At the rear of a rubber track, an idler must slide fore and aft to tension the loop and then be clamped. This piece holds its axle, an M8 bolt in two 8 x 22 x 7 mm bearings, between two frame plates whose inner faces are 22.4 mm apart. A spacer 6 mm long stands between the bearings' inner rings, 12 mm across at its ends and 17.4 mm at the collar round its middle. From the axle's centre, the plates' M6 clamp bolts stand 48 and 66 mm forward at the same height, in slots in the plates that let them move 4 mm each way, and a jack screw pushes rearward on the front end from a block 90 mm ahead. At the motor's peak each strand pulls 270 N, one level and one 32° downward, about 520 N together. It works wet, and 200 are made a year.

The 22.4 mm gap fixes the thickness: the two bolts can then clamp the plates straight on to the piece. I mill it from 6061 plate and anodise it.

The tail is 20 mm high, enough round 6.6 mm holes, and ends 76 mm ahead of the axle, which leaves 14 mm to the block for the screw. Round the axle the piece swells to 30 mm, so 4 mm of metal is left outside the bearings.

The seats are bored 21.98 mm, a light press, from both faces. A lip of 18 mm bore and 6 mm width stays between them and sets the bearings apart. Stress is low: the downward strand gives 143 N at 48 mm, 6.9 N m at the nearer bolt, which is about 5 MPa in that section. Fit and clamping decide this shape, not strength.

The model, in CadQuery:

```python
"""Idler carrier."""

import cadquery as cq

CLEAR = {3: 3.4, 4: 4.5, 5: 5.5, 6: 6.6, 8: 8.4, 12: 12.5}  # clearance holes
BEARING = {608: (8, 22, 7, 12.5), 688: (8, 16, 5, 10.6), 6001: (12, 28, 8, 17.1), 6202: (15, 35, 11, 21.4), 6804: (20, 32, 7, 23.8)}  # bore, outside, wide, inner ring
SEAT = {size: outside - (0.02 if outside > 18 else 0.01) for size, (_, outside, _, _) in BEARING.items()}  # bores that grip a bearing, N7
FRAME_GAP = 22.4
ARM_T = 20
CARRIER_BOLTS = (-66, -48)
CARRIER_TAIL = -76
WHEEL_LIP = 18


def twin_seat(bearing, wide, gap, lip):
    """The room for two bearings that lie gap apart in a piece so wide, with lead-ins; its axis is y."""
    r = SEAT[bearing] / 2
    half = [(lip / 2, gap / 2), (r, gap / 2), (r, wide / 2 - 0.5), (r + 0.5, wide / 2), (0, wide / 2)]
    return (
        cq.Workplane("XY")
        .polyline(half + [(a, -y) for a, y in half[::-1]])
        .close()
        .revolve(360, (0, 0), (0, 1))
    )


AXLE_GAP = ARM_T - 2 * BEARING[608][2]

carrier = (
    cq.Workplane("XZ")
    .polyline([(CARRIER_TAIL, -10), (-30, -10), (-15, -15), (15, -15), (15, 15), (-15, 15), (-30, 10), (CARRIER_TAIL, 10)])
    .close()
    .extrude(FRAME_GAP / 2, both=True)
    .edges("|Y and (not <X) and (not >X)")
    .fillet(20)
    .edges("|Y and <X")
    .fillet(2)
    .edges("|Y and >X")
    .fillet(14)
    .cut(twin_seat(608, FRAME_GAP, AXLE_GAP, WHEEL_LIP))
    .copyWorkplane(cq.Workplane("XZ", origin=(0, -FRAME_GAP / 2, 0)))
    .pushPoints([(x, 0) for x in CARRIER_BOLTS])
    .hole(CLEAR[6])
)

result = carrier
```
